- Holds the two hose inlets at the rear of a duct washing robot, and takes the drag of the hoses it tows.
- Datum: the deck's top face, the robot's centre line, and y measured aft.
- Two M5 studs stand on the deck at 25 mm either side, y 136. Their roots are 6.5 mm across.
- The deck is flat as far as y 150.5.
- Two elbows, 24 mm wide, have ports facing aft, 18.5 mm either side and 21 mm up. The port faces lie at y 157, and the elbows' undersides 11.5 mm above the deck.
- Quick couplings with G1/4 threads (13.16 mm) and 22 mm hexagons screw into the elbows from behind.
- Each hose pulls aft with 70 N, up to 31 mm above the deck.
- Degreaser and water; 200 a year.

The couplings can do the clamping: each screws through an upright wall into its elbow and grips the sheet between them. So the bracket is a plain angle with two 13.5 mm holes in the wall and a foot on the deck.

Both hoses together pull 140 N at 31 mm. Across the 64 mm wide bend, 2.5 mm sheet then sees about 65 MPa, which 304 carries without a rib. The foot runs 30 mm forward, under the elbows, so the studs lie ahead of the deck's edge and hold the bracket down with about 150 N each.

The foot's holes are 6.8 mm, to pass over the studs' roots and let the foot lie flat. Above the bend the wall widens to 76 mm, which leaves over 12 mm of metal outside each port. It is laser cut and bent once. The port holes are drilled after bending, so their height above the deck does not depend on the fold.

The model, in build123d:

```python
"""Inlet bracket. Its origin is the outer corner, level with the deck's top and just behind the hull, at y 159.5; the foot points to +y, which is forward on the robot.

The places below are the robot's: y runs aft, and heights count from the floor, with the deck at 133."""

from build123d import *

SIDES = (1, -1)  # of the robot's centre line
DECK = 133
INLET_X, INLET_Y, INLET_Z, INLET_SCREWS = 18.5, 141, 154, [(s * 25, 136) for s in SIDES]
INLET_T, INLET_W, INLET_FOOT, INLET_WINGS, INLET_WAIST, INLET_TOP = 2.5, 64, 30, 76, 145, 168
INLET_HOLE = 6.8  # clears the foot of a weld stud
ELBOW_PORT = 16
G_HOLE = 13.5


def outline(corners, plane=Plane.XY):
    """A polygon; a third number rounds that corner."""
    with BuildSketch(plane) as sketch:
        with BuildLine():
            Polyline([c[:2] for c in corners], close=True)
        make_face()
        for x, y, r in (c for c in corners if len(c) > 2):
            fillet(sketch.vertices().sort_by_distance((x, y, 0))[0], r)
    return sketch.sketch


def angle_section(t, r, leg, foot, plane):
    """An L of sheet whose outer corner is the plane's origin."""
    return outline([(0, 0, r + t), (foot, 0), (foot, t), (t, t, r), (t, leg), (0, leg)], plane)


INLET_WALL = INLET_Y + ELBOW_PORT + INLET_T

waist, top = INLET_WAIST - DECK, INLET_TOP - DECK
wing = [(INLET_W / 2, waist - 4), (INLET_WINGS / 2, waist, 2), (INLET_WINGS / 2, top, 6)]
with BuildPart() as bracket:
    extrude(angle_section(INLET_T, INLET_T, waist, INLET_FOOT, Plane.YZ), INLET_W / 2, both=True)
    fillet(bracket.edges().filter_by(Axis.Z).group_by(Axis.Y)[-1], 2)
    extrude(outline(wing + [(-x, *rest) for x, *rest in reversed(wing)], Plane.XZ), INLET_T, dir=(0, 1, 0))
    with Locations(*[(x, INLET_WALL - y) for x, y in INLET_SCREWS]):
        Hole(INLET_HOLE / 2)
    with Locations(Plane.XZ), Locations(*[(s * INLET_X, INLET_Z - DECK) for s in SIDES]):
        Hole(G_HOLE / 2)

result = bracket.part
```
